- Floor of a wall-hung mains cabinet. Datum: centreline (x), wall (y), underside; mm.
- Five 11 mm cores rise from wall trunking and bend 60° forward into a terminal block, 77 wide. It hangs under a face that rises forward at 30°, starting 26 from the wall. M3 at x ±22.5, 29 up the slope; clamps at x −22.5, −7.5, 22.5, 39 up.
- Breaker rail: upright face 78 from the wall; M4 at x 0, heights 49 and 67, into a stay behind. The breaker, 17.8 high, must not slide.
- Back plate: face 13.5 from the wall.
- Cover: 285 wide, 161.5 deep (152 within x ±89), rear corners open to height 34. M4 at height 8: front x ±75, sides y 62.5.
- Hatch below: M4 at x ±53, y 30 and 137.
- Studs: choke x 88, y 60; cover's earth x −118, y 142; main earth M6, welded on at x 112, y 138.
- Neutral lead: cable tie at x −99, y 85.
- Admits air, no 12.5 ball.
- Yearly need: 3,000.

Terminals want a slope and the rail an upright face. One tongue, 90 wide, gives both: it is cut from the floor, rises at 30° and turns upright 78 from the wall. The 92 x 112 opening that it leaves gives access to the terminals from below.

The plate is DC01, 1.2 thick, laser-cut and bent; 3,000 a year then need no blanking die. It is powder-coated only after welding, with the main earth stud masked, so that its lug meets bare metal. The nuts and the other studs are pressed in before that, so their threads are masked too.

Flanges 16 high stand round the edge, for the welds to the back plate and the nuts of the cover screws. Two at the rear corners are 32 high, because the cover is open there up to 34; a gap of 2 remains.

The rail screws pass 5 mm holes, wide for M4, since several bends lie between them and the stay's threads. Two 4 mm holes, 22.4 apart, take studs that leave the breaker 0.3 on each side.

Sixteen slots of 12 x 5 admit air beside the tongue.

CAD program (CadQuery, mm):

```python
"""Bottom plate. y = 0 is the wall, and the front lies toward -y; z = 0 is the underside, but the constants in _Z count from 4 below it."""

from math import cos, radians, tan
import cadquery as cq

WIDTH, DEPTH = 285, 161.5
COVER_Z = 3
FLOOR_Z = COVER_Z + 1  # underside of the bottom plate
COVER_T = 0.8
PLATE_T = 1.2
CORNER_R, BEVEL = 12, 16
STRIP_W, STRIP_STEP = 178, 9.5
STRIP_DEPTH = DEPTH - STRIP_STEP
BACK_DEPTH = 13.5
BACK_W = WIDTH - 2 * BEVEL
SEAM = 0.3
FLANGE_H, FLANGE_END = 16, 3.5
CORNER_FLANGE_H = 32
COVER_SCREW_X = 75
COVER_SCREW_DEPTH = 62.5
COVER_SCREW_EDGE = 9
COVER_SCREW_Z = COVER_Z + COVER_SCREW_EDGE
VENT_L, VENT_W, VENT_PITCH = 12, 5, (17, 9)  # inlet slots
FLOOR_VENTS, FLOOR_VENT_X, FLOOR_VENT_DEPTH = (4, 2), 93, 29.5
FLOOR_TIE, TIE_SLOT, TIE_SPAN = (-99, -85), (6, 2.5), 9  # a pair of slots for the neutral's cable tie
HATCH_SCREWS = [(s * 53, -depth) for depth in (137, 30) for s in (-1, 1)]
SHELF_W, SHELF_ROOT, SHELF_ANGLE, OPENING_END = 90, 26, 30, 136  # tongue for terminals and rail
UPSTAND_DEPTH, UPSTAND_Z, SHELF_RELIEF = 78, 80, 1.8
BOND_AT = (-118, -142)
BREAKER_Z = 62
BREAKER_W = 17.8
RAIL_SCREWS = (-9, 9)
STOP_STUD, STOP_X, STOP_PLAY = (4, 12), 28, 0.3  # two studs keep the breaker from sliding along its rail
BREAKER_STOPS = [(STOP_X, s * ((BREAKER_W + STOP_STUD[0]) / 2 + STOP_PLAY)) for s in (-1, 1)]
POLE_PITCH = 15
BLOCK_AT = 46
GRIP_AT = -7
BLOCK_SCREW_AT = -17
POLES = [(k - 2) * POLE_PITCH for k in range(5)]  # line in, neutral in, neutral out, earth, line out
BLOCK_SCREWS = [(POLES[k] + POLE_PITCH / 2, BLOCK_SCREW_AT) for k in (0, 3)]
GRIP_SCREWS = [(POLES[k] + POLE_PITCH / 2, GRIP_AT) for k in (0, 1, 3)]
CHOKE_AT = (88, -60)
WIDE_M4 = 5
CHOKE_STUD = (5, 60)
BOND_STUD = (4, 12)
FLOOR_STUDS = [(CHOKE_AT, CHOKE_STUD), (BOND_AT, BOND_STUD)]
CLINCH = {3: (4.2, 6.3, 1.5), 4: (5.4, 7.9, 2), 6: (8.7, 11, 4)}  # shank, body, height


def both_sides(half):
    """A line from left to right, from its right half."""
    return [(-x, y) for x, y in half[::-1]] + half


def end_flanges():
    """The flanges 16 high: middle of the outer face, the angle that it faces, length, height."""
    wing = (STRIP_W / 2 + STRIP_STEP, WIDTH / 2 - CORNER_R)
    side = (BACK_DEPTH + BEVEL, DEPTH - CORNER_R)
    return ([((0, -BACK_DEPTH), 90, BACK_W - 4 * FLANGE_END, FLANGE_H), ((0, COVER_T - STRIP_DEPTH), -90, STRIP_W - 2 * FLANGE_END, FLANGE_H)]
            + [((s * sum(wing) / 2, COVER_T - DEPTH), -90, wing[1] - wing[0] - 2 * FLANGE_END, FLANGE_H) for s in (-1, 1)]
            + [((s * (WIDTH / 2 - COVER_T), -sum(side) / 2), 90 - s * 90, side[1] - side[0] - 2 * FLANGE_END, FLANGE_H) for s in (-1, 1)])


def floor_flanges():
    """The bottom plate has two more, which close the corners under the cover's bevels."""
    inset = COVER_T * cos(radians(45))
    x, depth = (WIDTH - BEVEL) / 2 - inset, BACK_DEPTH + BEVEL / 2 + inset
    return end_flanges() + [((s * x, -depth), 90 - s * 45, BEVEL, CORNER_FLANGE_H) for s in (-1, 1)]


def end_web(flanges):
    """The flat of an end plate, a seam inside the cover, cut back to its bends and their reliefs."""
    corners = both_sides([(STRIP_W / 2, -STRIP_DEPTH), (STRIP_W / 2 + STRIP_STEP, -DEPTH),
                          (WIDTH / 2, -DEPTH), (WIDTH / 2, -BACK_DEPTH - BEVEL)])
    web = (
        cq.Workplane("XY")
        .polyline(corners + [(0, BACK_W / 2 - BACK_DEPTH)])
        .close()
        .offset2D(-COVER_T - SEAM, "intersection")
        .extrude(PLATE_T)
        .edges("|Z").edges("<X or >X").edges("<Y")
        .fillet(CORNER_R - COVER_T - SEAM)
    )
    web = web.cut(
        cq.Workplane("XY", origin=(0, -BACK_DEPTH - SEAM, 0))
        .box(WIDTH, WIDTH, PLATE_T, centered=(True, False, False))
    )
    for at, facing, length, _ in flanges:
        bend = cq.Workplane("XY").transformed(offset=(*at, 0), rotate=(0, 0, facing))
        web = web.cut(bend.rect(4 * PLATE_T, length + PLATE_T).extrude(PLATE_T))
        web = web.cut(bend.rarray(1, length + PLATE_T, 1, 2).slot2D(5.2 * PLATE_T, PLATE_T).extrude(PLATE_T))
    return web


def flange(at, facing, length, height):
    """A flange with its bend and a strip of the flat."""
    return (
        cq.Workplane("XZ")
        .moveTo(-4 * PLATE_T, 0)
        .lineTo(-2 * PLATE_T, 0)
        .tangentArcPoint((2 * PLATE_T, 2 * PLATE_T))
        .lineTo(0, height)
        .lineTo(-PLATE_T, height)
        .lineTo(-PLATE_T, 2 * PLATE_T)
        .tangentArcPoint((-PLATE_T, -PLATE_T))
        .lineTo(-4 * PLATE_T, PLATE_T)
        .close()
        .extrude(length / 2, both=True)
        .rotate((0, 0, 0), (0, 0, 1), facing)
        .translate((*at, 0))
    )


def end_plate(flanges, screw_z):
    """An end plate with its outer face at z = 0 and its flanges upward; the cover screws lie at screw_z."""
    plate = end_web(flanges)
    for place in flanges:
        plate = plate.union(flange(*place))
    front_screws = (
        cq.Workplane("XZ", origin=(0, -STRIP_DEPTH, screw_z))
        .pushPoints([(s * COVER_SCREW_X, 0) for s in (-1, 1)])
        .circle(CLINCH[4][0] / 2)
        .extrude(3, both=True)
    )
    side_screws = (
        cq.Workplane("YZ", origin=(0, -COVER_SCREW_DEPTH, screw_z))
        .circle(CLINCH[4][0] / 2)
        .extrude(WIDTH / 2, both=True)
    )
    return plate.cut(front_screws).cut(side_screws)


def floor_openings():
    """What is cut from the flat of the bottom plate: the room of its tongue, inlet and tie slots, holes for nuts and studs."""
    openings = (
        cq.Workplane("XY", origin=(0, -OPENING_END, 0))
        .box(SHELF_W + 2 * PLATE_T, OPENING_END - SHELF_ROOT + SHELF_RELIEF, PLATE_T, centered=(True, False, False))
    )
    for s in (-1, 1):
        openings = openings.union(
            cq.Workplane("XY", origin=(s * FLOOR_VENT_X, -FLOOR_VENT_DEPTH, 0))
            .rarray(*VENT_PITCH, *FLOOR_VENTS)
            .slot2D(VENT_L, VENT_W)
            .extrude(PLATE_T)
        )
    openings = openings.union(
        cq.Workplane("XY", origin=(*FLOOR_TIE, 0))
        .rarray(TIE_SPAN, 1, 2, 1)
        .slot2D(*TIE_SLOT, 90)
        .extrude(PLATE_T)
    )
    openings = openings.union(
        cq.Workplane("XY").pushPoints(HATCH_SCREWS).circle(CLINCH[4][0] / 2).extrude(PLATE_T)
    )
    for at, (d, _) in FLOOR_STUDS:
        openings = openings.union(cq.Workplane("XY").center(*at).circle(d / 2).extrude(PLATE_T))
    return openings


def shelf():
    """The tongue: a sloping shelf with an upstand for the rail."""
    rise = (UPSTAND_DEPTH - SHELF_ROOT) * tan(radians(SHELF_ANGLE))
    top, end = UPSTAND_Z - FLOOR_Z, 2 * SHELF_RELIEF - SHELF_ROOT
    outer = [(-UPSTAND_DEPTH, rise), (-SHELF_ROOT, 0)]
    inner = [(-SHELF_ROOT + PLATE_T * tan(radians(SHELF_ANGLE / 2)), PLATE_T),
             (-UPSTAND_DEPTH + PLATE_T, rise + PLATE_T * tan(radians((90 - SHELF_ANGLE) / 2)))]
    outer_bends, inner_bends = (
        cq.selectors.NearestToPointSelector((0, *a)) + cq.selectors.NearestToPointSelector((0, *b))
        for a, b in (outer, inner)
    )
    return (
        cq.Workplane("YZ")
        .polyline([(-UPSTAND_DEPTH, top), *outer, (end, 0), (end, PLATE_T), *inner, (-UPSTAND_DEPTH + PLATE_T, top)])
        .close()
        .extrude(SHELF_W / 2, both=True)
        .edges(outer_bends).fillet(2 * PLATE_T)
        .edges(inner_bends).fillet(PLATE_T)
    )


bottom = end_plate(floor_flanges(), COVER_SCREW_Z - FLOOR_Z).cut(floor_openings()).union(shelf())

shelf_screws = (
    cq.Workplane("XY", origin=(0, -SHELF_ROOT, 0))
    .transformed(rotate=(180 - SHELF_ANGLE, 0, 0))
    .center(0, BLOCK_AT)
    .pushPoints(BLOCK_SCREWS + GRIP_SCREWS)
    .circle(CLINCH[3][0] / 2)
    .extrude(2, both=True)
)
upstand = cq.Workplane("XZ", origin=(0, -UPSTAND_DEPTH, BREAKER_Z - FLOOR_Z))
rail_screws = upstand.pushPoints([(0, z) for z in RAIL_SCREWS]).circle(WIDE_M4 / 2).extrude(2, both=True)
breaker_stops = upstand.pushPoints(BREAKER_STOPS).circle(STOP_STUD[0] / 2).extrude(2, both=True)

result = bottom.cut(shelf_screws).cut(rail_screws).cut(breaker_stops)
```
